A drone's spray electronics sit in a plastic case that must stay dry in rain, chemical mist and rinsing, yet be opened for repair. The seal goes between the flat lid and the case's rim, which is about 2.4 mm wide and follows the edge of a 61 × 192 mm rectangle with 5 mm corners. Six screws close the lid onto moulded stops 6 mm across, which hold it 1.4 mm above the rim. From the rectangle's centre the stops stand at (±20, ±99.5) and (±34, 0). The plastic lid is only 2.4 mm thick, so the seal must not push hard enough to bow it between screws. One is needed for each of 30,000 drones a year.

A thin lid on six widely spaced screws cannot press a solid rubber seal evenly. Closed-cell EPDM foam seals at low pressure and lets no water through its cells.

The sheet is 2 mm thick. The stops leave 1.4 mm, so it is squeezed by 30% however hard the screws are driven.

The outline follows the case at 61 × 192 mm. That leaves 0.5 mm to each stop, so the seal needs no screw holes and nothing can leak through them. The band is 7.4 mm wide, about three times the rim. This gives glue enough area to hold it on the lid, and the rim still lands on foam if the lid sits slightly off.

It is cut from sheet in one stroke with a steel-rule die.

CAD program (CadQuery, mm):

```python
"""Case gasket."""

import cadquery as cq

GASKET_T = 2
CASE = (61, 192)
INSET = 7.4

result = (
    cq.Workplane("XY")
    .workplane(offset=-GASKET_T)
    .rect(*CASE)
    .extrude(GASKET_T)
    .edges("|Z")
    .fillet(5)
    .faces(">Z")
    .workplane(origin=(0, 0, 0))
    .rect(CASE[0] - 2 * INSET, CASE[1] - 2 * INSET)
    .cutThruAll()
)
```
